A lidar looks out through a horizontal slot round the front of a robot's base. We need the slot's lower face, 300 a year. Plan positions count from the body's centre, with x toward the rear.

- Outside, it meets the inner face of a steel band: 548 x 468 mm, with 109 mm corners.
- At the back stands a wall of 1 mm steel. Its front face runs from the band at x = 94 inward to (94, 204), then to (10, 204) and (-164, 30), straight across to (-164, -30), and back the same way on the other side.
- The lidar's round head, 59 mm across, rises through at (-215, 0). It is levelled after assembly, so it needs some play.

Band and wall are steel and will be joined to your part for good. A palm on a stop button in the wall pushes it with perhaps 50 N, in its own plane. It is wiped clean by hand.

The neighbours draw most of the outline; what remains to settle is how it joins them, the lidar's hole and the thickness.

Outside, the sheet fits the band's inner face, where it can be tacked along the edge. At the back it runs 6 mm past the wall's front face. That leaves 5 mm behind the 1 mm wall as a land for tack welds, out of sight of the slot.

The lidar's hole is 62 mm, 1.5 mm clear of the head all round: room to level it, yet too narrow for a finger. But the hole's rim lies where a hand wipes round the head, and the sharp edge that the laser leaves can cut. So its upper edge is broken by 0.2 mm, by hand after the laser.

The palm's push lies in the plane of the sheet, where even thin steel is stiff, so 0.8 mm is enough. Steel is needed to weld to band and wall. The piece is flat with a long irregular outline, which the laser cuts without a tool.

CAD program (CadQuery, mm):

```python
"""Slot floor."""

import cadquery as cq

EDGE_BREAK = 0.2  # on the rim of the lidar's hole, where a hand wipes
BODY_L, BODY_W, BODY_R = 550, 470, 110
COVER_T = 1
SLOT_END_X = 94
SLOT_T = 0.8
SLOT_LAND = 6
SLOT_NOSE_X, SLOT_NOSE_Y, SLOT_WALL_Y = -164, 30, 204  # a palm pushes the stop button home before it meets the band
LIDAR_X = -215
LIDAR_W = 60


def outline(height, inset=0):
    """The body's plan, so far inside the covers' outer face."""
    return (
        cq.Workplane("XY")
        .rect(BODY_L - 2 * inset, BODY_W - 2 * inset)
        .extrude(height)
        .edges("|Z")
        .fillet(BODY_R - inset)
    )


def slot_line(out):
    """The slot's back wall in plan: a right-angled V that leaves the lidar 270 degrees, and a niche for each stop button."""
    half = [(SLOT_END_X, out), (SLOT_END_X, SLOT_WALL_Y), (SLOT_NOSE_X + SLOT_WALL_Y - SLOT_NOSE_Y, SLOT_WALL_Y), (SLOT_NOSE_X, SLOT_NOSE_Y)]
    return half + [(x, -y) for x, y in half[::-1]]


floor = (
    cq.Workplane("XY")
    .polyline(slot_line(BODY_W)[::-1] + [(-BODY_L, BODY_W), (-BODY_L, -BODY_W)])
    .close()
    .offset2D(SLOT_LAND, "intersection")
    .extrude(SLOT_T)
    .intersect(outline(SLOT_T, COVER_T))
)

result = (
    floor.faces(">Z")
    .workplane(origin=(LIDAR_X, 0, 0))
    .cskHole(LIDAR_W + 2, LIDAR_W + 2 + 2 * EDGE_BREAK, 90)
)
```
